- Carries a propeller below its motor and turns with it, at up to 18,700 rpm.
- Datum: the motor's mounting face. The 5 mm shaft reaches 19 mm below it and has a flat 0.5 mm deep on its last 14 mm.
- Screw heads under the motor reach 3.3 mm below the datum, and in to 6.6 mm from the axis.
- The propeller's upper face lies 41 mm below the datum. Its hub is 14 mm across and 7 mm thick, with a 5 mm bore, and an M5 lock nut 6.2 mm high holds it.
- A spinner cup is centred on the lower end by a cone that narrows from 5 mm by 0.5 mm per millimetre, starting 57 mm below the datum. An M2.5 screw draws it on from below and reaches 5 mm in.
- Thrust 11.5 N upward; torque 0.16 N m.
- 200 a year.

Everything that turns must share one axis, so taper, stud and propeller seat are turned in one chucking. The shaft's bore is then reamed in a collet.

The bore is 5.02 mm and 15 mm deep. A 12 mm collar round its mouth gives an M3 set screw about 3.5 mm of thread, and the screw bears on the shaft's flat. Below the collar the body narrows to 8 mm to save mass, then widens to a 12 mm flange. Thrust pushes the propeller up against that flange, so the nut only has to clamp.

The M5 stud is 18 mm long and ends in a 2 mm taper from 5 to 4 mm, on which the spinner centres itself each time. The spinner's M2.5 thread runs up inside the stud and leaves only about 8 mm² of metal inside the nut. That is why I choose 7075-T6.

The model, in CadQuery:

```python
"""Prop adapter, upright as it hangs under the motor. z = 0 lies 24 mm below the motor's mounting face."""

import cadquery as cq

PITCH = {2: 0.4, 2.5: 0.45, 3: 0.5, 5: 0.8}
SHAFT_D = 5
ADAPTER_TOP, ADAPTER_COLLAR_D, ADAPTER_COLLAR_L, ADAPTER_SHANK_D, ADAPTER_BORE_L = 19.5, 12, 8, 8, 15
ADAPTER_TAPERS = (4, 4)
ADAPTER_FLANGE_T = 2.5
STUD_D = 5
STUD_L = 18
STUD_TAP_L = 7
STUD_DRILL_L = 9
STUD_TIP_D = 4
STUD_TAPER_L = 2
SET_SCREW_Z = ADAPTER_TOP - ADAPTER_COLLAR_L / 2
PROP_SEAT = -17


def turned(points, plane="XZ"):
    """A solid turned about Z from the (radius, height) corners of its half section."""
    return cq.Workplane(plane).polyline(points).close().revolve(360, (0, 0, 0), (0, 1, 0))


end = PROP_SEAT - STUD_L
adapter = (
    turned([
        (0, ADAPTER_TOP),
        (ADAPTER_COLLAR_D / 2 - 0.3, ADAPTER_TOP),
        (ADAPTER_COLLAR_D / 2, ADAPTER_TOP - 0.3),
        (ADAPTER_COLLAR_D / 2, ADAPTER_TOP - ADAPTER_COLLAR_L),
        (ADAPTER_SHANK_D / 2, ADAPTER_TOP - ADAPTER_COLLAR_L - ADAPTER_TAPERS[1]),
        (ADAPTER_SHANK_D / 2, PROP_SEAT + ADAPTER_FLANGE_T + ADAPTER_TAPERS[0]),
        (ADAPTER_COLLAR_D / 2, PROP_SEAT + ADAPTER_FLANGE_T),
        (ADAPTER_COLLAR_D / 2, PROP_SEAT),
        (STUD_D / 2, PROP_SEAT),
        (STUD_D / 2, end + STUD_TAPER_L),
        (STUD_TIP_D / 2, end),
        (0, end),
    ])
    .faces(">Z").workplane()
    .cskHole(SHAFT_D + 0.02, SHAFT_D + 0.6, 90, depth=ADAPTER_BORE_L)
    .faces("<Z").workplane()
    .hole(2.5, STUD_TAP_L)
    .faces("<Z").workplane()
    .hole(2.5 - PITCH[2.5], STUD_DRILL_L)
)
set_screw_hole = cq.Workplane("YZ", origin=(0, 0, SET_SCREW_Z)).circle(1.5).extrude(ADAPTER_COLLAR_D)

result = adapter.cut(set_screw_hole)
```
